Middle body of a small sealed servo motor; 5,000 a year. Datum: shaft axis and front face; x and up are measured from the axis.

- Length 145 mm, between a front flange and a rear shield. Each enters with a spigot 48.96 mm across, 6 mm long, with an O-ring.
- Holds a steel stator stack 49.01 to 49.09 mm across, from 29.5 to 110 mm. Its sleeved windings, 47.3 mm across, reach 19 mm further at each end.
- Four M3 tie screws pass along it at (±14, ±23.5).
- A 2.5 mm dowel at (23.8, 13.5) in each end, 5 mm deep.
- On top, a terminal box seats 26.6 mm above the axis, from 123 mm to the rear. Leads need a 9 mm hole at 134.5 mm, with M3 screws 9 mm to each side.
- M4 screws with 7 mm heads, and their key, pass along the corners at (±22.3, ±22.3).
- Room: 60 mm wide.
- Torque 4 N m; up to 50 W of heat; coolant splash.

The section can stay the same over all 145 mm, so it is extruded in 6063-T6 and needs no draft.

- Arms 34 mm wide on a 53 mm core leave a channel at each corner. A 7 mm head clears the arms by 1.8 mm and the core by 1.5 mm.
- The tie holes stay as extruded, 3.5 mm, with room for the profile's scatter. They leave 1.1 mm of wall to the bore.
- The bore is extruded at 47.2 mm. One cut from the rear makes the 49 mm seat for stack and shield, so these two share an axis. It goes on at 48 mm past the front windings.
- The step between the two, at 29.5 mm, stops the stack.
- The seat is bored to H7, 49.000 to 49.025 mm, so the stack sits between 0.015 mm loose and 0.09 mm tight. It is shrunk in with the housing at 180 °C. Aluminium outgrows steel here by about 0.045 mm over 80 °C, so the shrink fit alone can't be trusted with 4 N m in a hot motor. A film of heat-curing epoxy on the stack must carry it, at about 0.013 MPa of shear.
- The front spigot has its own 49 mm seat, 7 mm deep.
- The top is milled down 0.4 mm, which makes a flat seat for the box.
- Dowel holes of 2.48 mm grip the pins. Paint keeps off joints and seats.

The part in FreeCAD (millimetres):

```python
"""Housing. Its origin is on the shaft axis at its front face; z runs to the rear and y is up.

Names that end in _Y are stations from the motor's mounting face, which lies FLANGE_T ahead of that front face.
"""

import math
import FreeCAD as App
import Part
from FreeCAD import Vector

FRAME = 54
LEAD_IN = 0.4
FLANGE_T = 7
SPIGOT_L = 6
DOWEL_AT = (23.8, 13.5)
DOWEL_IN = 5
DOWEL_PRESS = 2.48
HOUSING_END_Y = 152
HOUSING_L = HOUSING_END_Y - FLANGE_T
ARM_W, ARM_R, CORE_D = 34, 1, 53
HEAD_BORE, STATOR_BORE, STEP_EDGE = 48, 49, 0.2
SEAT_UP = 26.6  # the terminal box's seat on housing and shield, milled at this height over the axis
TIE_X = 14
TIE_UP = 23.5
TIE_HOLE = 3.5
LEAD_HOLE_D, POWER_HOLE_Y, BASE_SCREW_OFF = 9, 141.5, 9  # a screw of the terminal box on each side of a lead hole
STACK_Y = 36.5
BOX_W = 52
BOX_FRONT_Y = 130
BOX_L = 70


def corners(x, y):
    return [(x, y), (-x, y), (-x, -y), (x, -y)]


TIES = corners(TIE_X, TIE_UP)


def line(start, end):
    return Part.LineSegment(start, end).toShape()


def arc(centre, start, end):
    """The shorter arc from start to end."""
    middle = (start - centre) + (end - centre)
    middle.normalize()
    return Part.Arc(start, centre + middle * (start - centre).Length, end).toShape()


def cross_outline(arm):
    """The body's section: four flats on a round core, with a channel behind each mounting hole."""
    flat, side, core = FRAME / 2, arm / 2, CORE_D / 2
    # centre of the fillet between arm and core, and its end on the core
    x, y = math.sqrt((core + ARM_R) ** 2 - (side + ARM_R) ** 2), side + ARM_R
    tx, ty = x * core / (core + ARM_R), y * core / (core + ARM_R)
    quarter = [
        line(Vector(flat, ARM_R - side, 0), Vector(flat, side - ARM_R, 0)),
        arc(Vector(flat - ARM_R, side - ARM_R, 0), Vector(flat, side - ARM_R, 0), Vector(flat - ARM_R, side, 0)),
        line(Vector(flat - ARM_R, side, 0), Vector(x, side, 0)),
        arc(Vector(x, y, 0), Vector(x, side, 0), Vector(tx, ty, 0)),
        arc(Vector(0, 0, 0), Vector(tx, ty, 0), Vector(ty, tx, 0)),
        arc(Vector(y, x, 0), Vector(ty, tx, 0), Vector(side, x, 0)),
        line(Vector(side, x, 0), Vector(side, flat - ARM_R, 0)),
        arc(Vector(side - ARM_R, flat - ARM_R, 0), Vector(side, flat - ARM_R, 0), Vector(side - ARM_R, flat, 0)),
    ]
    edges = [e.rotated(Vector(0, 0, 0), Vector(0, 0, 1), angle) for angle in (0, 90, 180, 270) for e in quarter]
    return Part.Face(Part.Wire(edges))


def housing_seat(mouth, floor):
    way = math.copysign(1, floor - mouth)
    return [(STATOR_BORE / 2 + LEAD_IN, mouth), (STATOR_BORE / 2, mouth + way), (STATOR_BORE / 2, floor), (HEAD_BORE / 2 + STEP_EDGE, floor),
            (HEAD_BORE / 2, floor + 2 * way * STEP_EDGE)]


def bored(outline):
    """The body that a boring bar takes out along an outline of (radius, z)."""
    points = [(0, outline[0][1]), *outline, (0, outline[-1][1])]
    wire = Part.makePolygon([Vector(r, 0, z) for r, z in points + points[:1]])
    return Part.Face(wire).revolve(Vector(0, 0, 0), Vector(0, 0, 1), 360)


FRONT_SPIGOT_SEAT = housing_seat(0, SPIGOT_L + 1)
STATOR_SEAT = housing_seat(HOUSING_L, STACK_Y - FLANGE_T)

housing = cross_outline(ARM_W).extrude(Vector(0, 0, HOUSING_L))
housing = housing.cut(bored(FRONT_SPIGOT_SEAT + STATOR_SEAT[::-1]))

for x, y in TIES:
    housing = housing.cut(Part.makeCylinder(TIE_HOLE / 2, HOUSING_L + 2, Vector(x, y, -1)))

# the terminal box's seat
housing = housing.cut(Part.makeBox(BOX_W, 1, BOX_L, Vector(-BOX_W / 2, SEAT_UP, BOX_FRONT_Y - FLANGE_T)))
for x, d in ((0, LEAD_HOLE_D), (BASE_SCREW_OFF, 3), (-BASE_SCREW_OFF, 3)):
    housing = housing.cut(Part.makeCylinder(d / 2, 10, Vector(x, FRAME / 2, POWER_HOLE_Y - FLANGE_T), Vector(0, -1, 0)))

for z in (0, HOUSING_L - DOWEL_IN):
    housing = housing.cut(Part.makeCylinder(DOWEL_PRESS / 2, DOWEL_IN, Vector(*DOWEL_AT, z)))

result = housing.removeSplitter()
Part.show(result)
```
